Soft feet for the skids of a spraying drone, one on each skid end.

- Skid: plain aluminium tube, 16 mm outside, cut square. Its last 185 mm is free.
- The skid's axis is to stand 17 mm above the ground.
- The loaded drone rests 91 N on each foot and lands at up to 1.5 m/s.
- The tube's sharp end must not touch the ground, the load bay or a hand.
- The foot must stay on when the skid drags through stubble, yet pull off by hand when it is worn. No holes may be made in the tube.
- Mud, water, sun and crop chemicals.
- 4,800 a year.

The foot has to hold on without a fastening, so it grips by stretch: its bore is 13.5 mm for the 16 mm tube. A length of 146 mm gives 140 mm of grip and still leaves part of the free end bare, where fingers can start to roll it off.

An outside diameter of 34 mm sets the skid's axis 17 mm up and puts about 9 mm of foam under the tube for landings. The outer end is closed by 6 mm of foam, which covers the cut edge and stops the sleeve in the same place each time.

It is foamed in a split mould round a core pin, which forms the blind bore and draws out at the open end. The outer edges are bevelled by 2 mm. Four shallow grooves run round the outside.

The model, in CadQuery:

```python
"""Foam sleeve. Open at z = 0, closed at the skid's end."""

import cadquery as cq

SKID_D = 16
FOAM_D, FOAM_L, FOAM_END, FOAM_GRIP, FOAM_GROOVES = 34, 146, 6, 2.5, (14, 20, 120, 127)


def profile(*points):
    """Half section of a round piece, as (diameter, z)."""
    return cq.Workplane("XZ").polyline([(d / 2, z) for d, z in points]).close()


bore = SKID_D - FOAM_GRIP
grooves = [p for z in FOAM_GROOVES for p in ((FOAM_D, z - 1.5), (FOAM_D - 2, z), (FOAM_D, z + 1.5))]
sleeve = profile(
    (bore, 0),
    (FOAM_D - 4, 0),
    (FOAM_D, 2),
    *grooves,
    (FOAM_D, FOAM_L - 2),
    (FOAM_D - 4, FOAM_L),
    (0, FOAM_L),
    (0, FOAM_L - FOAM_END),
    (bore, FOAM_L - FOAM_END),
).revolve(360, (0, 0, 0), (0, 1, 0))

result = sleeve
```
